Needed, thirty a year: the top sheet of a transport robot's cargo cabinet. Sizes in mm from the robot's middle, y rearward.

- It lies on two 30 wide cross rails at y −75 and 315, with slots for M5 nuts, and on the rear cover's wall at y 458 to 460, whose flange has M5 threads at (0/±220, 445).
- Side covers' flanges lie beside it beyond x ±334, back to y 413, and ahead of it, from y −93 forward, beyond x ±276. Behind y 413 it covers the full 730.
- Hood hinges: M5 at (±166/±194, −75). The hood's rear edge is at y −102.
- A window pane, 460 × 408, centred at y 146, shows the tote; M5 at (±214, −44/315).
- A wall at y 300 ends the cargo bay; cables run behind it. A grommet at x 277, 60 below the roof's top, lets the badge reader's cable through.
- It carries two stop buttons (200 N) and a signal tower, all on 22 barrels, three antennas on M6 and a badge reader with two M4, 56 apart.

Since rails and rear cover support it, the roof can be one flat sheet: 1.9 mm 5052-H32, laser-cut with every opening in one pass. It narrows to 666 mm between the side covers and widens to 730 mm behind them.

The hinge screws pass through into the front rail, so the hood's weight never bends the sheet. Buttons, tower and antennas all sit at y 371 or more, behind the bay's wall, and their cables stay out of the cargo. The badge reader's doesn't: at (277, 178) it drops into the bay, and runs 122 mm back to the wall's grommet.

The stop buttons at (±286, 431) are 27 mm from the rear wall. A 200 N push over the 128 mm span to the rail gives 4.3 N m. In a 100 mm strip less the 22.3 mm hole that is about 91 MPa, under half of yield.

The window's opening is 398 × 318 mm, so the pane overlaps it all round. The pane's front screws lie off the rails, and their holes take clinch nuts.

CAD program (CadQuery, mm):

```python
"""Roof. x and y are the brief's; z is up from the floor, with the sheet's top at 1120."""

import cadquery as cq

T_PANEL = 1.9
SEAM = 1
HALF_W = 365
CAB_REAR = 460
ROOF = 1120
DOOR_HALF = 413
PROFILE = 30
ROOF_RAIL_Y = (-75, 315)
FLANGE_SCREW_X = (-220, 0, 220)
ROOF_SCREW_X = 308
ROOF_STOP = (286, 431)
ANTENNA = (224, 371)
TOWER = (150, 391)
STUB = (0, 396)
READER = (277, 178)
WINDOW_Y = (-58, 350)
WINDOW_SCREW_X = 214
HOOD_Y = -95
HOOD_HINGE_X = 180
HINGE_SCREW_X = 14
CLEAR = {3: 3.4, 4: 4.5, 5: 5.5, 6: 6.6, 8: 9}
CLINCH = {4: (5.4, 7.9), 5: (6.4, 8.7)}  # shank, body
STOP_HOLE = 22.3
ANTENNA_HOLE = 6.5
RAIL_X = HALF_W - T_PANEL - PROFILE / 2
INSIDE_HALF = RAIL_X - PROFILE / 2
BOTH = (1, -1)

ROOF_SCREWS = [(s * ROOF_SCREW_X, y) for y in ROOF_RAIL_Y for s in BOTH]
ROOF_EDGE_SCREWS = [(x, CAB_REAR - 15) for x in FLANGE_SCREW_X]
WINDOW_SCREWS = [(s * WINDOW_SCREW_X, y) for y in (WINDOW_Y[0] + 14, ROOF_RAIL_Y[1]) for s in BOTH]
ROOF_STOPS = [(s * ROOF_STOP[0], ROOF_STOP[1]) for s in BOTH]
ANTENNAS = [(s * ANTENNA[0], ANTENNA[1]) for s in BOTH]
READER_SCREWS = [(READER[0] + s * 28, READER[1]) for s in BOTH]
FIXED_LEAF_SCREWS = [(h * HOOD_HINGE_X + s * HINGE_SCREW_X, ROOF_RAIL_Y[0]) for h in BOTH for s in BOTH]

half = [(INSIDE_HALF, HOOD_Y + 3), (INSIDE_HALF, DOOR_HALF + SEAM), (HALF_W, DOOR_HALF + SEAM), (HALF_W, CAB_REAR)]
front, rear = WINDOW_Y[0] + 30, ROOF_RAIL_Y[1] - 25
window = (
    cq.Workplane("XY", origin=(0, (front + rear) / 2, ROOF))
    .rect(2 * WINDOW_SCREW_X - 30, rear - front)
    .extrude(-T_PANEL)
    .edges("|Z")
    .fillet(15)
)

roof = (
    cq.Workplane("XY", origin=(0, 0, ROOF))
    .polyline(half + [(-x, y) for x, y in half[::-1]])
    .close()
    .extrude(-T_PANEL)
    .edges("|Z")
    .edges(">Y")
    .fillet(2 * T_PANEL)
    .cut(window)
    .pushPoints(ROOF_STOPS + [TOWER])
    .hole(STOP_HOLE)
    .pushPoints(ANTENNAS + [STUB])
    .hole(ANTENNA_HOLE)
    .pushPoints([READER])
    .hole(14)
    .pushPoints(READER_SCREWS)
    .hole(CLEAR[4])
    .pushPoints(ROOF_SCREWS + ROOF_EDGE_SCREWS + WINDOW_SCREWS[2:] + FIXED_LEAF_SCREWS)
    .hole(CLEAR[5])
    .pushPoints(WINDOW_SCREWS[:2])
    .hole(CLINCH[5][0])
)

result = roof
```
